Design the deck of the grinding head: everything that doesn't turn is mounted on it. Positions are from the head's axis, with angles from the machine's right; the deck's upper face is the datum.

- Central hub: 120 spigot, 200 flange, eight M8 on a 170 circle, first at 22.5°.
- Motor: four M12 on a 265 circle, at 45°.
- Two pivot lugs: M10 at x ±172, y ±50.
- Shroud: eight M6 on a 458 circle, first at 22.5°; its cone starts at radius 240.
- Locking plunger M20x1.5 at radius 172, 90°; its bracket's M6 at x 60, y 172.
- Speed sensor M12x1 at radius 204, 300°.
- A 28 mm service opening at radius 205, 128°.

A disc turns 16 mm below the datum. The 240 kg head can hang from the lugs. Wet dust; 120 a year.

All the screws come from above and a disc turns close underneath, so nuts are out and every thread has to be in the plate itself. That sets the thickness. At 12 mm the M12 motor screws get one diameter of thread, and 4 mm stays free over the disc.

Bending is no concern. Hung from its lugs, the head puts about 1,180 N on each. Their pivots bear in the frame at x ±189, which is 89 mm outside the hub's flange. That is 105 N m on a chord some 427 mm long, or about 10 MPa.

A round S235 blank of 472 mm diameter is laser-cut with its hub and service openings. The thread holes are drilled and tapped: nearly all are narrower than the plate is thick, and a laser would leave the small ones tapered and hard-edged. The radius of 236 mm leaves 4 mm of metal outside the shroud's M6 threads and stays inside its cone. The 120 mm seat for the hub is milled, because a laser edge isn't true enough to centre it. Zinc plating protects the plate and keeps the threads usable.

The part in build123d (millimetres):

```python
"""Top plate. Heights are measured from the floor: the datum, the upper face, lies at z = 262."""

import math
from build123d import *

SIDES = (1, -1)


def polar(r, angle):
    return r * math.cos(math.radians(angle)), r * math.sin(math.radians(angle))


def circle_of(r, count, first=0):
    return [polar(r, first + 360 * k / count) for k in range(count)]


def corners_of(x, y, about=(0, 0)):
    return [(about[0] + i * x, about[1] + j * y) for i in SIDES for j in SIDES]


DISC_Z = 238
TOP_PLATE_Z = 250
DISC_T = 8
TOP_PLATE_T = 12
DECK = TOP_PLATE_Z + TOP_PLATE_T
MODULE = 2.5
SUN_TEETH = 81
PLANET_TEETH = 83
SPINDLE_R = MODULE * (SUN_TEETH + PLANET_TEETH) / 2
FIXED_HUB_SCREWS = circle_of(85, 8, 22.5)
FIXED_PILOT_D = 120
MOTOR_SCREWS = circle_of(132.5, 4, 45)
TOP_PLATE_R = 236
LOCK_R = 172
LOCK_SPOT = polar(LOCK_R, 90)
BRACKET_FOOT = 60
DISC_TOOTH_R = 214
SENSOR_SPOT = polar(DISC_TOOTH_R - 10, 300)
SENSOR = (12, DISC_Z + DISC_T + 2, 50)
SERVICE_SPOT, SERVICE_D = polar(SPINDLE_R, 128), 28  # the adjusting screws, the grease nipples and the oil filler pass under it
LUG_X = 162
LUG_T = 20
LUG_SCREW_Y = 50
LUG_SCREWS = corners_of(LUG_X + LUG_T / 2, LUG_SCREW_Y)
SHROUD_SCREWS = circle_of(229, 8, 22.5)


def rounds(d, z0, z1, spots=((0, 0),), mode=Mode.ADD):
    with Locations(*[(x, y, (z0 + z1) / 2) for x, y in spots]):
        Cylinder(d / 2, abs(z1 - z0), mode=mode)


def holes(d, z0, z1, spots=((0, 0),)):
    rounds(d, z0, z1, spots, Mode.SUBTRACT)


TOP_PLATE_THREADS = {6: [*SHROUD_SCREWS, (BRACKET_FOOT, LOCK_R)], 8: FIXED_HUB_SCREWS, 10: LUG_SCREWS, 12: MOTOR_SCREWS, 20: [LOCK_SPOT]}

with BuildPart() as plate:
    rounds(2 * TOP_PLATE_R, TOP_PLATE_Z, DECK)
    holes(FIXED_PILOT_D, TOP_PLATE_Z, DECK)
    holes(SERVICE_D, TOP_PLATE_Z, DECK, [SERVICE_SPOT])
    holes(SENSOR[0], TOP_PLATE_Z, DECK, [SENSOR_SPOT])
    for d, spots in TOP_PLATE_THREADS.items():
        holes(d, TOP_PLATE_Z, DECK, spots)

result = plate.part
```
